High on a floor-standing stirrer, a yoke ties the column to two bracing rods so that they bend as one frame. The column is a 50 mm tube that runs on through. The rods are 18 mm thick and parallel to it, 85 mm behind its axis and 78 mm to either side, and they end 10 mm above the yoke's datum height. A separate collar with a 66 mm foot rests on top, around the column. A push at the top of the stand puts up to 450 N into each rod, upward or downward. We need 300 a year, and the yoke must slide down over the column and both rods in one go.

The three bores must line up with the column and both rods, so I want them in one rigid piece: a sand casting in aluminium A356, with every bore cut from below in one set-up. The body is a triangle 18 mm thick. Between 10 mm ribs it is pocketed 8 mm deep, leaving a 10 mm web, which saves metal. The bending is greatest beside the hub, where the pockets begin, but with 450 N in both rods it causes only about 17 MPa there.

The column's hub is 66 mm across at its parting line, like the collar's foot, and 55 mm high, for a long grip. Draft narrows its top to 63.7 mm, so the collar overhangs it by 1.2 mm all round, which does no harm. The rod sockets are 18.1 mm, blind and 28 mm deep. A rod in compression pushes on the socket's 8 mm roof, and one in tension is held by an M6 set screw in its 36 mm boss, tightened to 2 N m. Two more M6 screws lock the column. A third boss, with an 18 mm through hole, stays empty.

With sharp inside corners, the casting could tear as it cools, so the plate is blended into the hub and bosses all round: by 3 mm on top, by 3 mm in the upright corners where its edges run into them, and by 3 mm on the underside at the rods' bosses. The hub and the third boss stand only 2 mm proud of the underside, which leaves no room for 3 mm, so there the blend is 1.5 mm.

The model, in CadQuery:

```python
"""Yoke."""

from math import cos, radians, sin
import cadquery as cq

DRAFT = 1.5  # degrees, on all sand castings
BLEND = 3  # their inside corners
SLIDE = 0.1  # a clamp's bore over the bright bar that it takes
COLUMN_D = 50
COLUMN_BORE = COLUMN_D + 0.4  # room for the tube's tolerance
BRACE_D, BRACE_X, BRACE_Y = 18, 85, 78  # from the column
SPARE_D = 18  # the third boss's hole, which stays empty
HUB_D = 66  # every casting that rides on the column
YOKE_T = 18
YOKE_RIB = 10
YOKE_WEB = 10
YOKE_UP, YOKE_DOWN = 44, 11
BOSS_D, BOSS_H, SPARE_UP, BRACE_IN = 36, 36, 27, 28  # how deep the rods go in
LOW_BLEND = 1.5  # under the hub and the third boss, which stand only 2 proud there
TRIM = 0.02  # the barrels start this much too wide, so that the outline cuts them cleanly


def facing(origin, way):
    return cq.Plane(origin=origin, normal=way)


def radial(angle, z, r):
    way = cq.Vector(cos(radians(angle)), sin(radians(angle)), 0)
    return facing(way * r + cq.Vector(0, 0, z), way)


BRACES = [(BRACE_X, -BRACE_Y), (BRACE_X, BRACE_Y)]
YOKE_TIPS = [radial(a, 24, COLUMN_D / 2) for a in (-105, 105)]
BOSS_TIPS = [facing((x + BRACE_D / 2, y, 0), (1, 0, 0)) for x, y in BRACES]


def tap(body, tips, d, wall):
    """Threads through a wall, from the bore outward."""
    for tip in tips:
        body = body.cut(cq.Workplane(tip).workplane(offset=-2).circle(d / 2).extrude(wall + 4))
    return body


def drafted(outline, up, down):
    """A cast body that narrows both ways from the parting at z = 0."""
    wire = outline.val()
    lower = cq.Workplane("XY").add(wire).toPending().extrude(down, taper=DRAFT).mirror("XY")
    upper = cq.Workplane("XY").add(wire).toPending().extrude(up, taper=DRAFT)
    return upper.union(lower)


def barrel(d, up, down):
    return drafted(cq.Workplane("XY").circle(d / 2), up, down)


def yoke_outline(frame, barrels):
    """Frame and barrels as one tall drafted block, with the upright corners blended."""
    tall = YOKE_UP + 1
    block = cq.Workplane("XY").add(frame.val()).toPending().extrude(tall, taper=DRAFT)
    for place, d, _, _ in barrels:
        block = block.union(
            cq.Workplane("XY").pushPoints([place]).circle(d / 2).extrude(tall, taper=DRAFT)
        )
    block = (
        block.faces("%PLANE")
        .edges()
        .filter(lambda e: abs(e.Center().z - tall / 2) < 1)
        .fillet(BLEND)
    )
    return block.union(block.mirror("XY"))


def yoke_casting():
    corners = [(0, 0), *BRACES]
    frame = cq.Workplane("XY").polyline(corners).close().offset2D(YOKE_RIB)
    barrels = [  # place, diameter, up, down
        ((0, 0), HUB_D, YOKE_UP, YOKE_DOWN),
        *[(place, BOSS_D, BOSS_H / 2, BOSS_H / 2) for place in BRACES],
        ((BRACE_X, 0), BOSS_D + 2, SPARE_UP, YOKE_DOWN),
    ]
    # The barrels are blended into a wide slab, which is then trimmed to the outline
    yoke = cq.Workplane("XY").box(4 * HUB_D, 4 * HUB_D, YOKE_T)
    for (x, y), d, up, down in barrels:
        yoke = yoke.union(barrel(d + 2 * TRIM, up, down).translate((x, y, 0)))
    yoke = (  # on top, and under the rods' bosses
        yoke.edges("%CIRCLE")
        .filter(lambda e: abs(abs(e.Center().z) - YOKE_T / 2) < 0.01)
        .filter(lambda e: e.Center().z > 0 or abs(e.Center().y) > BRACE_Y / 2)
        .fillet(BLEND)
    )
    yoke = (  # under the hub and the third boss
        yoke.edges("%CIRCLE")
        .filter(lambda e: abs(e.Center().z + YOKE_T / 2) < 0.01)
        .filter(lambda e: abs(e.Center().y) < BRACE_Y / 2)
        .fillet(LOW_BLEND)
    )
    yoke = yoke.intersect(yoke_outline(frame, barrels))
    pockets = (  # between the ribs
        cq.Sketch()
        .polygon([*corners, corners[0]])
        .rect(3 * BRACE_X, YOKE_RIB, mode="s")
        .circle(HUB_D / 2 + BLEND + 1, mode="s")
        .push([*BRACES, (BRACE_X, 0)])
        .circle(BOSS_D / 2 + BLEND + 2, mode="s")
        .reset()
        .vertices()
        .fillet(BLEND + 1)
        .reset()
    )
    yoke = yoke.cut(
        cq.Workplane("XY", origin=(0, 0, YOKE_WEB - YOKE_T / 2))
        .placeSketch(pockets)
        .extrude(YOKE_T - YOKE_WEB, taper=-DRAFT)
    )
    return (
        yoke.faces("|Z")
        .filter(lambda f: abs(f.Center().z - YOKE_WEB + YOKE_T / 2) < 0.01)
        .edges()
        .fillet(2)
    )


yoke = (
    yoke_casting()
    .pushPoints([(0, 0)])
    .circle(COLUMN_BORE / 2)
    .cutThruAll()
    .pushPoints([(BRACE_X, 0)])
    .circle(SPARE_D / 2)
    .cutThruAll()
)
yoke = yoke.cut(
    cq.Workplane("XY", origin=(0, 0, -BOSS_H / 2))
    .pushPoints(BRACES)
    .circle((BRACE_D + SLIDE) / 2)
    .extrude(BRACE_IN)
)
yoke = tap(yoke, YOKE_TIPS, 6, 8)
yoke = tap(yoke, BOSS_TIPS, 6, 9)

result = yoke
```
